Design the chassis for the greased snap mechanism on the floor of an indoor busway switch plug. At x/y in mm from the cover's front centre (x right, y back), it carries 10 mm posts for the rocker at −68.5/60 and the bail's stop at −17.2/80.9, and 12 mm posts for the rocker's stop at −68.5/39, the pawl at −112/24 and the duct hook at 6.5/132; M5 screws rise through the floor at −98/48, −48/40, −48/118 and 6/108, and the bail's M5 pivot screw at 0/55. A toggle spring pushes back with up to 280 N at −68.5/138, 14.7 mm above the floor, where its 10 x 3 mm strut slides through and swings 12 degrees each way, and a pawl spring pushes left with 20 N at −131/38, 9 mm up; the bail sweeps 3.3 mm above the floor, 25 mm is free below the moulded base, and 3,000 are needed yearly.

Rocker, bail and springs only work together if their axes keep their distances, so one plate holds them all and the folded box floor doesn't set them. It is 3 mm S235 steel, laser-cut, drilled, tapped and bent, and is zinc-plated only after its posts are welded in, since welding would burn the zinc off and give harmful fumes.

The thickness leaves 0.3 mm under the bail and gives each of the four floor screws nearly four turns of thread. The post holes are 0.2 mm larger than the posts, which are welded in. A 5.2 mm hole at the bail's axis locates the plate on the pivot screw.

Both springs push on tabs folded up from the same plate, so their forces stay within it. The toggle spring's tab is 32 mm wide and 24 mm high, which fits under the base. At its root the stress is 280 x 13.2 / (32 x 3² / 6) = 77 MPa. Its slot is 11.8 x 3.6 mm: the tilted strut needs 10.9 mm of that width. The pawl spring's tab is 20 mm wide and 16 mm high.

CAD program (FreeCAD, mm):

```python
"""Spring housing. The mechanism's chassis; underside at z = 0. The bail's lower screw passes through it and locates it."""

import FreeCAD as App
import Part
from FreeCAD import Vector
import math

T = 1.5                                     # the box's sheet; this part's is HOUSING_T
HEIGHT = 170
LIP_GAP = 1
FRONT = T + LIP_GAP                         # the box's front edge
WALL_Z = HEIGHT / 2 - FRONT
INSIDE_Z = WALL_Z - T
PIVOT_X = -68.5
PLAY, FLOAT = 0.2, 0.6                      # of a pin in a cut hole; between bent or welded pieces
SUNK = 1                                    # rods and posts end so deep in their holes, for a plug weld
HOUSING_T = 3
HOUSING = [(-124, 13), (-50, 13), (-30, 43), (20, 43), (20, 145), (-8, 145), (-20, 132), (-92, 132), (-124, 60)]
HOUSING_SCREWS = [(-98, 48), (-48, 40), (-48, 118), (6, 108)]
FLOOR = HOUSING_T - INSIDE_Z
LEVER_T, LEVER_Z = 4, FLOOR + 4             # pawl and duct hook pass over the bail's cheek
ROCKER_AT = (PIVOT_X, 60)
ROCKER_Z = LEVER_Z + PLAY
ROCKER_HUB = (16, 18)
ROCKER_STOP = 21
STRUT_T = 3
STRUT_W = 10
STRUT_Z = ROCKER_Z + LEVER_T + 2
ANCHOR_Y, ANCHOR = 138, (32, 24)            # front face of the tab that takes the spring; its width and height
POST_FOOT = 12
ROCKER_POST = (10, 10, HOUSING_T - SUNK, ROCKER_HUB[1] + 2 * PLAY)
PAWL_AT = (-112, 24)
PAWL_SEAT = (-8, 14)
PAWL_SPRING_L = 11
PAWL_TAB = (20, 16)
BAIL_Y, BAIL_THROW = 55, 30
HEAD_ARM = 26
TAIL_ARM = 22
TAIL_ANGLE = 70
CHEEK_R = 9
CHEEK_T = 3
BAIL_STOP = (10, HOUSING_T - SUNK + FLOAT / 2 + CHEEK_T)
DUCT_HOOK_AT = (6.5, 132)


def strip(points, t):
    """Section of a strip bent square about its centre line; the inside radius is one thickness."""
    start, corner, end = [Vector(*p) for p in points]
    u = (start - corner).normalize()
    v = (end - corner).normalize()
    w = (u + v).normalize()
    centre = corner + (u + v) * (1.5 * t)
    outer = Part.Arc(centre - v * (2 * t), centre - w * (2 * t), centre - u * (2 * t)).toShape()
    inner = Part.Arc(centre - u * t, centre - w * t, centre - v * t).toShape()
    return Part.Face(Part.Wire([
        Part.makeLine(start - v * (t / 2), centre - v * (2 * t)),
        outer,
        Part.makeLine(centre - u * (2 * t), end - u * (t / 2)),
        Part.makeLine(end - u * (t / 2), end + u * (t / 2)),
        Part.makeLine(end + u * (t / 2), centre - u * t),
        inner,
        Part.makeLine(centre - v * t, start + v * (t / 2)),
        Part.makeLine(start + v * (t / 2), start - v * (t / 2)),
    ]))


def polar(r, angle):
    return r * math.cos(math.radians(angle)), r * math.sin(math.radians(angle))


def on_bail(arm, angle):
    return Vector(0, BAIL_Y, 0) + Vector(*polar(arm, angle))


head_rod = [on_bail(HEAD_ARM, 180 + turn) for turn in (BAIL_THROW, -BAIL_THROW)]
tail_rod = [on_bail(TAIL_ARM, TAIL_ANGLE + turn) for turn in (BAIL_THROW, -BAIL_THROW)]
anchor = (ROCKER_AT[0], ANCHOR_Y + HOUSING_T / 2)
chord = (tail_rod[0] - head_rod[1]) * 0.5
bail_stop = head_rod[1] + chord + Vector(-chord.y, chord.x, 0).normalize() * ((CHEEK_R + BAIL_STOP[0] / 2) ** 2 - chord.Length ** 2) ** 0.5
lever_posts = [PAWL_AT, DUCT_HOOK_AT, (ROCKER_AT[0], ROCKER_AT[1] - ROCKER_STOP)]
pawl_seat = (PAWL_AT[0] + PAWL_SEAT[0], PAWL_AT[1] + PAWL_SEAT[1])

t, tab = HOUSING_T, pawl_seat[0] - PAWL_SPRING_L - HOUSING_T / 2
outline = Part.makePolygon([Vector(x, y, 0) for x, y in HOUSING + HOUSING[:1]])
housing = Part.Face(outline).extrude(Vector(0, 0, t))
housing = housing.makeFillet(t, [e for e in housing.Edges if abs(e.CenterOfMass.z - t / 2) < 1e-6])

holes = []
for places, d in (([ROCKER_AT], ROCKER_POST[1]), (lever_posts, POST_FOOT), ([bail_stop], BAIL_STOP[0]), ([(0, BAIL_Y)], 5)):
    for place in places:
        holes.append(Part.makeCylinder((d + PLAY) / 2, t, Vector(*place)))
for place in HOUSING_SCREWS:
    holes.append(Part.makeCylinder(5 / 2, t, Vector(*place)))       # M5
housing = housing.cut(holes)

# tab for the toggle spring
x = anchor[0] - ANCHOR[0] / 2
spring_tab = strip([(x, ANCHOR_Y - 3 * t, t / 2), (x, anchor[1], t / 2), (x, anchor[1], ANCHOR[1])], t)
spring_tab = spring_tab.extrude(Vector(ANCHOR[0], 0, 0))
width, height = STRUT_W + 3 * FLOAT, STRUT_T + FLOAT
slot = Part.makeBox(width, t, height, Vector(anchor[0] - width / 2, ANCHOR_Y, STRUT_Z + STRUT_T / 2 + INSIDE_Z - height / 2))
spring_tab = spring_tab.cut(slot)

# tab for the pawl's spring
y = pawl_seat[1] - PAWL_TAB[0] / 2
pawl_tab = strip([(tab + 4 * t, y, t / 2), (tab, y, t / 2), (tab, y, PAWL_TAB[1])], t)
pawl_tab = pawl_tab.extrude(Vector(0, PAWL_TAB[0], 0))

result = housing.multiFuse([spring_tab, pawl_tab]).removeSplitter()
Part.show(result)
```
